Under an easel's canvas shelf, this part forms the front half of a clamp that grips the mast at any height.

Datum: the mast's front face, and the underside of the shelf.
- The mast is 30 mm wide and 18 mm thick, with its edges rounded to 3 mm. The part must follow it up and down without turning, with 0.5 to 1 mm of play, and must squeeze it when tightened.
- The back half is a plain block behind the mast. Two M5 carriage bolts join the halves, 56 mm apart and 14 mm below the shelf, at 300 N each. Their heads, 13 mm across with 5 mm square necks, are at the front.
- The shelf is 390 mm long and 40 mm deep, with two screw holes 84 mm apart, 8 mm forward of the mast. Their 2.5 mm screws reach 16 mm into the part. It carries 50 N.
- The easel's legs come within 116 mm of the centre line.
- 10,000 a year, for dry rooms.

To guide and still squeeze, the notch must be wider than the mast but shallower: 30.8 mm across and 4 mm deep. Its walls stop the bracket turning, and 14 mm of mast stays exposed, so the two halves never meet.

I use pine 20 mm thick, which leaves 16 mm in front of the mast. The mast's rounded edges leave 24 mm of its face flat, so each bolt pulls 16 mm outside the flat: 300 x 16 = 4.8 N m. Across 27 mm of height that is 4.2 MPa.

The top is 148 mm long, to support the shelf well beyond the bolts yet pass between the legs. The full 27 mm height is needed only round the bolts, so coves bring the ends down to 12 mm.

The bolt holes are 5.5 mm, tight enough for the square necks to bite. Two pilots in the top take the shelf's screws, and the shelf is glued on as well. The notch runs right through, so a router cuts it in one pass.

CAD program (FreeCAD, mm):

```python
"""Ledge bracket. The origin is level with the shelf's underside, 6 mm in front of the mast's front face; y points up, z to the front."""

import math

import FreeCAD as App
import Part
from FreeCAD import Vector

W = 30
BOLT_HOLE = 5.5
LEDGE_PILOT = 1.7
LEDGE_PILOT_DEEP = 17
LEDGE_SCREW_PITCH, LEDGE_SCREW_OUT = 84, 8  # apart, and in front of the mast
SMALL_R = 2
NOTCH_W, NOTCH_DEEP = W + 0.8, 4  # shallower than the mast, so that the bolts squeeze it
BRACKET_L, BRACKET_H, BRACKET_T = 148, 27, 20
BRACKET_END_H, BRACKET_FLAT, BRACKET_COVE_R, BRACKET_BLEND_R = 12, 84, 150, 25
LEDGE_BOLT_PITCH, LEDGE_BOLT_Y = 56, -14
BRACKET_MID = BRACKET_T / 2 - NOTCH_DEEP


def cove(start, end):
    chord = end - start
    sagitta = BRACKET_COVE_R - math.sqrt(BRACKET_COVE_R**2 - (chord.Length / 2) ** 2)
    inward = Vector(chord.y, -chord.x, 0).normalize()
    middle = (start + end) * 0.5 + inward * sagitta
    return Part.Arc(start, middle, end).toShape()


def bracket_outline():
    end_left = Vector(-BRACKET_L / 2, -BRACKET_END_H, 0)
    end_right = Vector(BRACKET_L / 2, -BRACKET_END_H, 0)
    flat_left = Vector(-BRACKET_FLAT / 2, -BRACKET_H, 0)
    flat_right = Vector(BRACKET_FLAT / 2, -BRACKET_H, 0)
    top = Part.makePolygon(
        [end_left, Vector(-BRACKET_L / 2, 0, 0), Vector(BRACKET_L / 2, 0, 0), end_right]
    )
    return Part.Wire(
        top.Edges
        + [
            cove(end_right, flat_right),
            Part.LineSegment(flat_right, flat_left).toShape(),
            cove(flat_left, end_left),
        ]
    )


bracket = (
    Part.Face(bracket_outline())
    .translated(Vector(0, 0, -BRACKET_T / 2))
    .extrude(Vector(0, 0, BRACKET_T))
)
blend_edges = [
    e
    for e in bracket.Edges
    if abs(e.CenterOfMass.z) < 1e-4 and abs(e.CenterOfMass.y + BRACKET_H) < 1e-4
]
bracket = bracket.makeFillet(BRACKET_BLEND_R, blend_edges)
front_edges = [
    e
    for e in bracket.Edges
    if e.CenterOfMass.z > BRACKET_T / 2 - 1e-4 and e.CenterOfMass.y < -1e-4
]
bracket = bracket.makeFillet(SMALL_R, front_edges)

notch = Part.makeBox(
    NOTCH_W, BRACKET_H, NOTCH_DEEP, Vector(-NOTCH_W / 2, -BRACKET_H, -BRACKET_T / 2)
)
bolt_holes = [
    Part.makeCylinder(BOLT_HOLE / 2, 2 * BRACKET_T, Vector(x, LEDGE_BOLT_Y, -BRACKET_T))
    for x in (-LEDGE_BOLT_PITCH / 2, LEDGE_BOLT_PITCH / 2)
]
ledge_pilots = [
    Part.makeCylinder(
        LEDGE_PILOT / 2,
        LEDGE_PILOT_DEEP,
        Vector(x, 0, LEDGE_SCREW_OUT - BRACKET_MID),
        Vector(0, -1, 0),
    )
    for x in (-LEDGE_SCREW_PITCH / 2, LEDGE_SCREW_PITCH / 2)
]

result = bracket.cut([notch] + bolt_holes + ledge_pilots)
Part.show(result)
```
